Right half of the box under a drone's head that carries a tilting camera and its servo. Datum: tilt axis at the centre plane; x outboard, y aft, z up; mm.

- Camera: 21 wide, turns 90° from level to straight down, within radius 12 ahead and below and 9.5 above and behind; its 2.6 pivot pin reaches x 14.9.
- Return spring round the pivot: 5.3 inside. Its fixed leg needs a 1.6 round stop at y 6, z 3.75; force 0.5 N.
- Servo: y 12.5 to 18.7, z -5.2 to 10, end face at x 6.5; torque 15 N mm.
- Head: flat underside at z 10.1; hole for a 1.4 x 5 screw at x 13.2, y 16.3. Between camera and servo a wall hangs from it down to z -1.2, at y 11.0 to 12.4, out to x 10.7.
- Body behind: raked from y 27.2 at z -6.4 to y 20.3 at z 10.1.
- Left half, at x 0: 3.0 spigot, 1 long, piloted for a 1.4 x 5 screw, at y 21.6, z -2.2; tongue 1.4 high, 2 long, at y 11.2 to 12.3, z -3.5.
- Floor: z -13.9.
- 100,000 a year.

Camera and servo both go in sideways, so the box is split at the centre plane and each half is an open ABS shell. Its features draw toward that plane or out through the side, except the lug's upright screw hole, which needs a slide.

The outer wall is 1.1 mm thick, with its face at x 16.4. The bearing stands on it as a boss of 4.7 mm with a 2.7 mm bore, 2.7 mm long. The spring's coil fits over that boss, and a stud beside it stops the fixed leg.

A sill ahead of the servo, the head's wall above that sill and ribs behind hold the servo against its torque. Without the head's wall, a torque that tips the servo's top forward would meet a lever of only 2 mm, between the sill's top and the lower rib. Two more ribs end 0.1 mm from its end face. Top and back are open, because head and body close them; the rear edge follows the body's rake and has a raised frame.

A lug takes the screw from the head. At the joint, seats for spigot and tongue align the halves. The tie screw's head lies in a deep well that ends at x 2.1. The spigot's seat takes 1.0 mm of that and leaves a wall of 1.1 mm under the head, so a 5 mm screw reaches 3.9 mm into the left half and suffices.

The model, in build123d:

```python
"""Camera mount right, in the aircraft's axes: this half lies at negative x, so the brief's x is reversed,
and the tilt axis is at y -51.5, z 13.9. The chin is the raked body behind."""

import math
from functools import cache
from build123d import *

WALL, SKIN, DRAFT, FINE_DRAFT, GAP, LEAD_IN = 1.0, 1.1, 1.0, 0.6, 0.1, 0.3  # SKIN: the wall where the melt has far to run
FAR = 200  # reach of a cut that runs right through
SHUT_OFF = 3  # degrees by which an edge leans where the halves of its mould slide onto each other
CORNER, RIB_ROOT = 0.6, 0.3  # inside radii between walls, and at the roots of ribs and bosses
SMALL = dict(d=1.4, head=2.7, high=1.16, pilot=1.1, clear=1.6, boss=3.2, pocket=3.1)
LARGE = dict(d=1.7, head=3.2, high=1.41, pilot=1.35, clear=2.0, boss=3.8, pocket=3.6)
TILT_Y = -51.5
TILT_Z = 13.9
KEEL_Z = 5.5
DECK_Z = 24
CHIN_FOOT = -23.5
CHIN_TOP = -31.2
TILT_PLAY = 0.1
PILOT_PLAY = 0.1
TRUNNION = 2.6
MOUNT_HALF, BAY_HALF, BAY_END, MOUNT_Z, MOUNT_NOSE, MOUNT_FRAME = 16.4, 10.9, -40.5, 7.5, (-59.3, 6.2, 22.2, 7.2), (2.6, 0.6)
MOUNT_SCREW, MOUNT_LUG_Z, BEARING_X = (13.2, -35.2), 19.8, 12.6
SILL_Z, TONGUE, TIE_SPIGOT, TIE_SEAT = 12.5, (1.4, 10.4, 2), (3, 1), 2.1  # the wall ahead of the servo; its tongue (high, z, long) and a spigot locate the halves
SERVO_Y = -35.9
SERVO_Z = 11.9
SERVO_X = (-6.5, 9.5)
SERVO_WIDE = 6.2
CRANK = 5
CRANK_ANGLE = 37
LINK_EYE = 3.8
CRANK_TIP = Vector(CRANK, 0).rotate(Axis.Z, CRANK_ANGLE)
MOUNT_TIE = Vector(SERVO_Y, SERVO_Z) + CRANK_TIP + Vector((LINK_EYE + LARGE["boss"]) / 2, 0).rotate(Axis.Z, CRANK_ANGLE - 95)  # (y, z) of the tie screw; on the left half its boss also stops the tilt drive when the camera is level
SPRING_WIRE = 0.3
SPRING_RADIUS = 2.8
SPRING_PEG = 1.6
SPRING_STUD_Y = 6


def inset(corners, by):
    """An anticlockwise outline moved inward."""
    moved = []
    for before, corner, after in zip(corners[-1:] + corners[:-1], corners, corners[1:] + corners[:1]):
        here = Vector(*corner[:2])
        a, b = (here - Vector(*before[:2])).normalized(), (Vector(*after[:2]) - here).normalized()
        to = here + (a + b).rotate(Axis.Z, 90) * (by / (1 + a.dot(b)))
        radius = corner[2] if len(corner) > 2 else 0
        moved.append((to.X, to.Y, radius and max(radius - math.copysign(1, a.cross(b).Z) * by, 0.5)))
    return moved


def outline(corners):
    """A polygon; a third number rounds that corner."""
    points = [corner[:2] for corner in corners]
    clockwise = sum(a[0] * b[1] - b[0] * a[1] for a, b in zip(points, points[1:] + points[:1])) < 0
    with BuildSketch() as sketch:
        Polygon(*(points[::-1] if clockwise else points), align=None)
        for x, y, *radius in corners:
            if radius and radius[0]:
                fillet(sketch.vertices().sort_by_distance((x, y, 0))[0], radius[0])
    return sketch.face()


def span(x0, x1, y0, y1, radius=0):
    return outline([(x0, y0, radius), (x1, y0, radius), (x1, y1, radius), (x0, y1, radius)])


def plate(wide, long, radius=0, x=0, y=0):
    return span(x - wide / 2, x + wide / 2, y - long / 2, y + long / 2, radius)


def disc(d, x=0, y=0):
    with BuildSketch() as sketch:
        with Locations((x, y)):
            Circle(d / 2)
    return sketch.face()


def pad(sketch, start, end, draft=0, along="Z", mode=Mode.ADD):
    """Extrudes a sketch between two places on an axis; with draft it narrows toward the end."""
    plane, sign = {"X": (Plane.YZ, 1), "Y": (Plane.XZ, -1), "Z": (Plane.XY, 1)}[along]
    solid = extrude(sketch, abs(end - start), taper=draft, mode=Mode.PRIVATE)
    if (end - start) * sign < 0:
        solid = solid.mirror(Plane.XY)
    add(plane.offset(start * sign) * solid, mode=mode)


def cut(sketch, start, end, draft=0, along="Z"):
    pad(sketch, start, end, draft, along, Mode.SUBTRACT)


def turned(profile, mode=Mode.ADD):
    """Revolves a (radius, z) profile about z."""
    add(revolve(Plane.XZ * outline(profile), Axis.Z, mode=Mode.PRIVATE), mode=mode)


def pilot(screw, x, y, mouth, end, along="Z", draft=0):
    """The cored hole for a thread-forming screw; with draft it has its size halfway down."""
    cut(disc(screw["pilot"] + abs(end - mouth) * slope(draft), x, y), mouth, end, draft, along)


def near(value, *places):
    return any(abs(value - place) < 2 * GAP for place in places)


def round_inside(builder, radius, where=lambda x, y, z: True):
    """Rounds the sharp inside corners of a piece, or those whose middles lie where asked."""
    part, sides, corners = builder.part, {}, []
    for face in part.faces():
        for edge in face.edges():
            sides.setdefault(edge, []).append(face)
    for edge, faces in sides.items():
        middle = edge @ 0.5
        if len(faces) == 2 and where(*middle):
            first, second = (face.normal_at(middle) for face in faces)
            if first.get_angle(second) > 40 and part.is_inside(middle + (first - second) * GAP / 4):
                corners.append(edge)
    fillet(corners, radius)


def slope(degrees):
    return math.tan(math.radians(degrees))


def leaning(at, z0, z):
    """Where a shut-off edge that passes a place at one height lies at another."""
    return at + (z - z0) * slope(SHUT_OFF)


CHIN_RAKE = (CHIN_TOP - CHIN_FOOT) / (DECK_Z - KEEL_Z)


def other_hand(part, plane=Plane.XZ):
    with BuildPart() as mirrored:
        add(part)
        mirror(about=plane, mode=Mode.REPLACE)
    return mirrored.part


SPRING_REACH = SPRING_RADIUS + (SPRING_WIRE + SPRING_PEG) / 2  # height of the stud's middle above the tilt axis, so that the spring's fixed leg lies against it


def chin_y(z):
    return CHIN_FOOT + CHIN_RAKE * (z - KEEL_Z) - GAP / 2


def mount_opening():
    """The cheek's open top and back, at the aircraft's middle. It narrows by the shut-off's angle"""
    flare = leaning(0, 0, MOUNT_HALF - SKIN)
    front, low, high = TILT_Y + 8.7 - flare, MOUNT_Z + SKIN + GAP - flare, DECK_Z + 4
    return outline([(front, DECK_Z - 3), (chin_y(low) - 2.5, low), (CHIN_FOOT + 4, low), (CHIN_FOOT + 4, high), (front, high)])


def mount_profile(wall=0.0):
    """A cheek from the side; the room inside it is open to the head above and to the chin behind."""
    nose, low, high, radius = MOUNT_NOSE
    top = DECK_Z + 3 * wall
    corners = [
        (nose, low, radius), (TILT_Y + 2.5, low, 0), (BAY_END - 1, MOUNT_Z, 0), (chin_y(MOUNT_Z) + 3 * wall, MOUNT_Z, 0),
        (chin_y(top) + 3 * wall, top, 0 if wall else CORNER + 2 * GAP),
    ]
    corners += [(TILT_Y + 7.5, top, 0), (TILT_Y + 7.5, DECK_Z, 0)] if wall else []
    return outline(inset([*corners, (TILT_Y + 7, DECK_Z, 0), (TILT_Y + 3, high, 0), (nose, high, radius)], wall))


@cache
def mount_half():
    inside = MOUNT_HALF - SKIN
    x, y = MOUNT_SCREW
    frame, rise = MOUNT_FRAME
    with BuildPart() as room:
        pad(mount_profile(SKIN), 0, inside, FINE_DRAFT, "X")
        fillet(room.faces().sort_by(Axis.X)[-1].edges(), CORNER - GAP)
    with BuildPart() as half:
        pad(mount_profile(), 0, MOUNT_HALF, FINE_DRAFT, "X")
        fillet(half.faces().sort_by(Axis.X)[-1].edges().filter_by(lambda edge: edge.center().Y < TILT_Y + 2), 0.8)
        low, high = MOUNT_Z + 0.2, DECK_Z - 0.2
        pad(outline([
            (chin_y(low) - frame, low), (chin_y(low) - 0.2, low), (chin_y(high) - 0.2, high), (chin_y(high) - frame, high),
        ]), MOUNT_HALF, MOUNT_HALF + rise, 15, "X")
        pad(span(chin_y(low) - frame, chin_y(low) - 0.2, MOUNT_Z - rise, MOUNT_Z + WALL / 2), 0, MOUNT_HALF - 2 * GAP, FINE_DRAFT, "X")  # the frame runs on underneath
        add(room.part, mode=Mode.SUBTRACT)
        cut(mount_opening(), 0, inside, SHUT_OFF, "X")
        cut(span(-FAR, BAY_END, -FAR, FAR), 0, BAY_HALF, SHUT_OFF, "X")
        # Bearing, screw lug, and the sill and two ribs between which the servo stands
        pad(disc(TRUNNION + TILT_PLAY + 2 * WALL, TILT_Y, TILT_Z), inside, BEARING_X, along="X")
        with Locations(Pos(0, TILT_Y, TILT_Z) * Rot(0, 90, 0)):
            r = (TRUNNION + TILT_PLAY) / 2
            turned([(0, BEARING_X), (r + LEAD_IN, BEARING_X), (r, BEARING_X + LEAD_IN), (r, inside), (0, inside)], Mode.SUBTRACT)
        ahead, behind = SERVO_Y - SERVO_WIDE / 2, SERVO_Y + SERVO_WIDE / 2
        pad(span(BAY_END, ahead, MOUNT_Z + WALL / 2, SILL_Z), inside, 0, FINE_DRAFT, "X")
        pad(span(behind, MOUNT_TIE.X, SERVO_Z - 1.4, SERVO_Z), inside, 0, FINE_DRAFT, "X")
        pad(span(behind, behind + 1.5, MOUNT_LUG_Z - 1, DECK_Z - 1), inside, 0, FINE_DRAFT, "X")
        pad(span(y - SMALL["boss"] / 2, behind + 0.5, MOUNT_LUG_Z, DECK_Z), inside, x - SMALL["boss"] / 2, FINE_DRAFT, "X")
        pilot(SMALL, x, y, MOUNT_LUG_Z - GAP, DECK_Z)
        # Rounded inside: the roots of the sill and of the bearing
        round_inside(half, CORNER - GAP, lambda x, y, z: near(y, ahead) and near(z, MOUNT_Z + SKIN))
        round_inside(half, RIB_ROOT, lambda x, y, z: near(x, inside) and near(z, TILT_Z) and y < TILT_Y - TRUNNION / 2 - GAP)
    return half.part


@cache
def make_camera_mount_right():
    inside = SKIN - MOUNT_HALF
    with BuildPart() as mount:
        add(other_hand(mount_half(), Plane.YZ))
        # The tie screw's well, the seats for spigot and tongue, the spring's stud, and two ribs against the servo's end
        pad(disc(SMALL["pocket"] + 2.3 * WALL, MOUNT_TIE.X, MOUNT_TIE.Y), inside, 0, FINE_DRAFT, "X")
        cut(disc(SMALL["pocket"] + 0.35, MOUNT_TIE.X, MOUNT_TIE.Y), -MOUNT_HALF - 1, -TIE_SEAT, FINE_DRAFT, "X")
        (spigot, proud), (high, z, long) = TIE_SPIGOT, TONGUE
        cut(disc(spigot + PILOT_PLAY / 2, MOUNT_TIE.X, MOUNT_TIE.Y), 0, -proud, 5 * DRAFT, "X")
        cut(plate(4, high + PILOT_PLAY / 2, 0, BAY_END + 0.7, z), 0, -long - 2 * GAP, 3 * DRAFT, "X")
        pad(disc(SPRING_PEG, TILT_Y + SPRING_STUD_Y, TILT_Z + SPRING_REACH), inside, -BEARING_X, along="X")
        cut(disc(SMALL["clear"], MOUNT_TIE.X, MOUNT_TIE.Y), -FAR, 0, along="X")
        for z in (SERVO_Z - 1, SERVO_Z + 2):
            pad(plate(4, 1.2, 0, SERVO_Y, z), inside, SERVO_X[0] - GAP, FINE_DRAFT, "X")
    return mount.part


result = make_camera_mount_right()
```
